A pinion of 24 teeth (module 0.8, 20°, thinned by 0.08 mm) turns a wafer robot's arm 3:1 at 38.4 mm centre distance, and because wafers must be placed within 0.1 mm at 345 mm radius the wheel is split; this part is the half that is fixed to the shaft. The shaft's seat is 28 mm across and 17 mm long from its lower end, with a flat 0.5 mm deep centred at 13.5 mm, and the pinion reaches from 1 mm below that end to 9 mm above. The other half is 3.9 mm thick with a 36 mm bore, held by a 36 x 1.75 mm retaining ring, turned by three springs (16 N each, 3.5 mm across, 14 mm long when free) half sunk at 22.5 mm radius, and limited by a 4 mm pin at 23.5 mm; peak torque is 3 N m either way, and we build 100 a year.

With 0.08 mm taken off the teeth of both wheels, the mesh has 0.16 mm of play. At the wafer that would be 0.16 x 345 / 28.8 = 1.9 mm, so a plain gear cannot do this job.

This half has 72 hobbed teeth, 4 mm wide, and is one with its hub. The teeth take 3 N m / 28.8 mm = 104 N, and 3 x 16 N x 22.5 / 28.8 = 38 N from the springs. With a form factor of 0.43 the root sees 142 / (4 x 0.8 x 0.43) = 103 MPa, modest for quenched and tempered 42CrMo4.

The hub is 36 mm across and rises 13 mm above the teeth. It carries the sprung half, then the ring's groove, then an M4 set screw at the height of the shaft's flat. Three spring pockets are 1.8 mm deep, half a spring, and leave 2.2 mm of web.

CAD program (build123d, mm):

```python
"""Shoulder gear."""

import math
from build123d import *

UP, DOWN, RIGHT, LEFT = Vector(0, 0, 1), Vector(0, 0, -1), Vector(1, 0, 0), Vector(-1, 0, 0)
ZERO = Vector(0, 0, 0)
BOTH, CUT = (-1, 1), Mode.SUBTRACT
SLIP = 0.04
LEAD_IN = 0.5
PIN_PRESS = 0.02
INDEX_R = 23.5
INDEX_PIN = (4, 8)
INDEX_AT = LEFT * INDEX_R
MODULE = 0.8
GEAR_TEETH = 72
BACKLASH = 0.08
GEAR_W = 8
SPLIT_D = 36
CIRCLIP_GROOVE = (34, 1.85)
SPRINGS, SPRING_R, POCKET_R, POCKET_DEPTH = 3, 22.5, 1.1, 1.8  # 3 x 16 N spread the halves with 1.1 N m
SPRING_D = 3.5
SPRING_FREE = 14
SPRING_L = 11
SHOULDER_SEAT = 28
HUB_L = 9
HUB_SET = 13.5
HUB_FILLET = 0.4
COLLAR_D = 17.5
HALF_W = GEAR_W / 2
SPRING_SEAT = (SPRING_L - BACKLASH) / 2


def radial(angle):
    return Vector(math.cos(math.radians(angle)), math.sin(math.radians(angle)), 0)


def on(point, way, x=None):
    """A place whose z points along way."""
    return Location(Plane(origin=point, x_dir=x, z_dir=way))


def rod(d, length, start=ZERO, way=UP, mode=Mode.ADD):
    with Locations(on(start, way)):
        Cylinder(d / 2, length, align=(Align.CENTER, Align.CENTER, Align.MIN), mode=mode)


def bore(d, depth, start=ZERO, way=UP):
    rod(d, depth, start, way, CUT)


def cone(d0, d1, length, start, way, mode=Mode.ADD):
    with Locations(on(start, way)):
        Cone(d0 / 2, d1 / 2, length, align=(Align.CENTER, Align.CENTER, Align.MIN), mode=mode)


def turned(*corners, mode=Mode.ADD):
    """A solid about z through the corners (diameter, z), closed to the axis at both ends."""
    with BuildSketch(Plane.XZ) as half:
        Polygon((0, corners[0][1]), *[(d / 2, z) for d, z in corners], (0, corners[-1][1]), align=None)
    revolve(half.sketch, Axis.Z, mode=mode)


def land(d, z0, z1):
    """The corners of one diameter of a turned piece."""
    return (d, z0), (d, z1)


def seat(d, depth, start, way):
    """A fitting bore with a lead-in at its mouth."""
    bore(d, depth, start, way)
    cone(d + 2 * LEAD_IN, d, LEAD_IN, start, way, CUT)


def spur(teeth, z0, width):
    """Involute teeth of 20 degrees, one of them on +x."""
    pitch_r, pressure = MODULE * teeth / 2, math.radians(20)
    base, root, tip = pitch_r * math.cos(pressure), pitch_r - 1.25 * MODULE, pitch_r + MODULE
    start = max(base, root)

    def point(r, number, side):
        roll = math.acos(base / max(r, base))
        half = (math.pi * MODULE / 2 - BACKLASH) / (2 * pitch_r) + math.tan(pressure) - pressure - math.tan(roll) + roll
        return radial(360 * number / teeth + side * math.degrees(half)) * r

    with BuildLine() as tooth:
        for side in BOTH:
            ThreePointArc(*[point(r, 0, side) for r in (start, pitch_r, tip)])
            if root < start:
                Line(point(root, 0, side), point(start, 0, side))
        ThreePointArc(*[point(tip, 0, side) for side in (-1, 0, 1)])
        ThreePointArc(point(root, 0, 1), point(root, 0.5, 0), point(root, 1, -1))
    with BuildSketch(Plane.XY.offset(z0)) as outline:
        make_face([edge.rotate(Axis.Z, 360 * k / teeth) for k in range(teeth) for edge in tooth.edges()])
    extrude(outline.sketch, width, dir=UP)


def spring_pockets(face, way, end):
    """Half of each spring lies in either half of a split gear, and bears on this end of its pocket."""
    with BuildSketch(Plane.XY.offset(face)) as pockets:
        with PolarLocations(SPRING_R, SPRINGS), Locations((0, end * (SPRING_SEAT - SPRING_FREE / 2))):
            RectangleRounded(SPRING_D + 2 * POCKET_R, SPRING_FREE, POCKET_R)
    extrude(pockets.sketch, POCKET_DEPTH, dir=way, mode=CUT)


shaft = SHOULDER_SEAT
collar = 0

groove, wide = CIRCLIP_GROOVE
hub, length = SPLIT_D - SLIP, GEAR_W + HUB_L
with BuildPart() as part:
    spur(GEAR_TEETH, 0, HALF_W)
    turned(*land(hub, HALF_W, GEAR_W), *land(groove, GEAR_W, GEAR_W + wide), *land(hub, GEAR_W + wide, length))  # DIN 471 groove
    if collar:
        rod(COLLAR_D, collar, ZERO, DOWN)
    fillet(part.edges().filter_by(lambda e: e.is_closed).filter_by_position(Axis.Z, -0.1, HALF_W + 0.1), HUB_FILLET)
    seat(shaft, length, UP * length, DOWN)
    seat(shaft, length, DOWN * collar, UP)
    spring_pockets(HALF_W, DOWN, -1)
    bore(INDEX_PIN[0] - PIN_PRESS, HALF_W, INDEX_AT)
    bore(4, SPLIT_D / 2, UP * HUB_SET, RIGHT)  # M4

result = part.part
```
